- Closes the end of a bathroom cabinet between two legs and two rails, and stiffens that end against racking.
- Legs: facing sides 508 mm apart.
- Rails: facing edges 242 mm apart.
- All four have a groove 7.2 mm wide and 6 mm deep, centred 13 mm behind the legs' outer faces.
- Behind it, drawer supports start 28 mm from the legs' outer faces.
- Load: knocks and leaning from outside; no weight from above.
- Steam outside, damp air inside. The outer face is seen.
- Sheet stock in this shop varies by about 0.5 mm in thickness.
- Two per cabinet: 1,200 a year.

A panel glued in on all four sides must not swell and push its frame apart. Plywood hardly moves across its face, so I choose it over solid boards.

Sheets vary by 0.5 mm, but the groove allows only 0.2 mm over a 7 mm tongue. I take a 9 mm sheet and rebate its edge from the inner face to exactly 7 mm, all round. The outer face stays flat.

The panel is 519 × 253 mm, so the tongue enters 5.5 mm on every side and leaves 0.5 mm at the groove's bottom for glue. The rebate is 8 mm wide, so the thick field stops 2.5 mm short of the frame and can't hold the tongue out.

The router cuts the outline and the rebate from nested sheets. The panel is painted white, with its tongue masked.

The part in FreeCAD (millimetres):

```python
"""Side panel, lying with its outer face up; z = 0 is the middle of its tongue, 13 mm behind the legs' outer faces."""

import FreeCAD as App
import Part
from FreeCAD import Vector

CASE_D = 608
CASE_TOP = 833
LEG = 50
FRAME_H = 30
DIVIDER_H = 18
BAY_H = 158
RAIL_H = 76
PLY, REBATE, TONGUE_T = 9, 8, 7  # sheets vary, so the panels' edges are rebated to an exact tongue
TONGUE = 5.5
SPAN_Y = CASE_D - 2 * LEG
UPPER_SILL = CASE_TOP - FRAME_H - BAY_H
LOWER_SILL = UPPER_SILL - DIVIDER_H - BAY_H
UPPER_Z = CASE_TOP - RAIL_H / 2
LOWER_Z = LOWER_SILL - FRAME_H + RAIL_H / 2
PANEL_H = UPPER_Z - LOWER_Z - RAIL_H + 2 * TONGUE
length = SPAN_Y + 2 * TONGUE
width = PANEL_H

panel = Part.makeBox(length, width, TONGUE_T, Vector(-length / 2, -width / 2, -TONGUE_T / 2))
back = Part.makeBox(
    length - 2 * REBATE,
    width - 2 * REBATE,
    PLY - TONGUE_T,
    Vector(REBATE - length / 2, REBATE - width / 2, TONGUE_T / 2 - PLY),
)

result = panel.fuse(back).removeSplitter()
Part.show(result)
```
